We need the piece that carries motion from key to claw in the latch of a wafer box's door. A door has four: 800,000 a year. y runs from the key's axis towards the claw; depths are below the door's face.

- Key plate: a disc of radius 35, at depths 11.7 to 14.7. Its 5.4 mm cam slot sets the drive point at y 26 locked, 18 unlocked.
- Claw: a crank bar, 3.5 mm thick and 14 long, with a 3.2 mm web at its middle. It swings on an 8 mm radius from y 148 to 140, at depth 11.9 at both ends and 13 between.
- Door: slide rails at depth 17.5; 5 mm posts at y 55 and 105, under cover tubes of 10.2 mm that end at depth 14.7. Room is 16.8 wide, to y 153.

Locked, it pushes the claw with 56 N. No metal or grease; -20 to 60 °C.

The link has to push 56 N over 122 mm in a space only a few millimetres deep. A flat strip 2.5 mm thick could bow, so I add side walls 2 mm thick and 4.9 mm high. This channel is over ten times as stiff in bending as its floor alone. The walls stand 12 mm apart, which clears the cover tubes, and start 19 mm from the cam pin, because the disc's edge comes to 17 mm when unlocked.

A 5 mm pin runs in the cam slot. Two slots 5.4 mm wide slide along the posts and leave 0.7 mm beyond the 8 mm stroke at each end.

At the claw, a fork open upwards lets the crank bar rise and fall, and a 4 mm gap clears its web. The inner prongs hold the door shut and are 3.6 mm thick: 28 N each, 3.1 mm above the floor, gives 28 × 3.1 × 6 / (6 × 3.6²) = 6.7 MPa. The outer ones only draw the claw back, so 2.2 mm will do. The fork's 0.2 mm of play lies on their side.

Injection moulded PBT with 30 % glass gives the stiffness without metal. Everything rises from a flat underside, so the mould needs no slides.

The model, in CadQuery:

```python
"""Link. A channel that pushes the claw's crank; the fork's play lies on the idle side. The origin lies over its cam pin."""

from math import cos, radians, sin
import cadquery as cq

DRAFT = 0.6
PLAY = 0.2
CAM_R = 26
STROKE = 8
CAM_PIN_D = 5
DISC_R = 35
DISC_Z = -14.7
DISC_T = 3
LINK_W, LINK_T, LINK_Z, GUIDE_Y, GUIDE_D = 16, 2.5, -17.5, (55, 105), 5
FORK_T = (3.6, 2.2)  # the prong that holds the door shut, and the one that draws the claw back
AXLE_Y = 144
AXLE_Z = -5
CLAW_SWING = 60
CRANK_R = 8
CRANK_D = 3.5
CRANK_Y, CRANK_Z = CRANK_R * cos(radians(CLAW_SWING)), -CRANK_R * sin(radians(CLAW_SWING))


def level(z):
    return cq.Workplane("XY", origin=(0, 0, z))


def both_sides(points):
    return [*points, *[(-x, y) for x, y in reversed(points) if x]]


fork, top, half = AXLE_Y + CRANK_Y - CAM_R + PLAY / 2, LINK_Z + LINK_T, LINK_W / 2
reach = (CRANK_D + PLAY) / 2

plate = (
    level(LINK_Z)
    .polyline(both_sides([(4.5, 0), (half, 4), (half, fork + reach + FORK_T[1]), (2, fork + reach + FORK_T[1]), (2, fork - reach - FORK_T[0] - 0.5)]))
    .close()
    .pushPoints([(0, y - CAM_R + STROKE / 2) for y in GUIDE_Y])
    .slot2D(STROKE + 1 + GUIDE_D + 2 * PLAY, GUIDE_D + 2 * PLAY, 90)
    .extrude(LINK_T)
    .union(level(LINK_Z).circle(4.5).extrude(LINK_T))
)

pin = level(top).circle(CAM_PIN_D / 2).extrude(DISC_Z + DISC_T + 0.3 - top, taper=DRAFT)

# one side's rail with its prong, and the prong beyond the crank
rail_y = DISC_R + STROKE + 2 - CAM_R
walls = (
    level(top)
    .polyline([
        (half - 2, rail_y),
        (half, rail_y),
        (half, fork - reach),
        (2, fork - reach),
        (2, fork - reach - FORK_T[0]),
        (half - 2, fork - reach - FORK_T[0]),
    ])
    .close()
    .moveTo(2, fork + reach)
    .rect(half - 2, FORK_T[1], centered=False)
    .extrude(AXLE_Z + CRANK_Z + reach - top, taper=DRAFT)
)

result = plate.union(pin).union(walls).union(walls.mirror("YZ"))
```
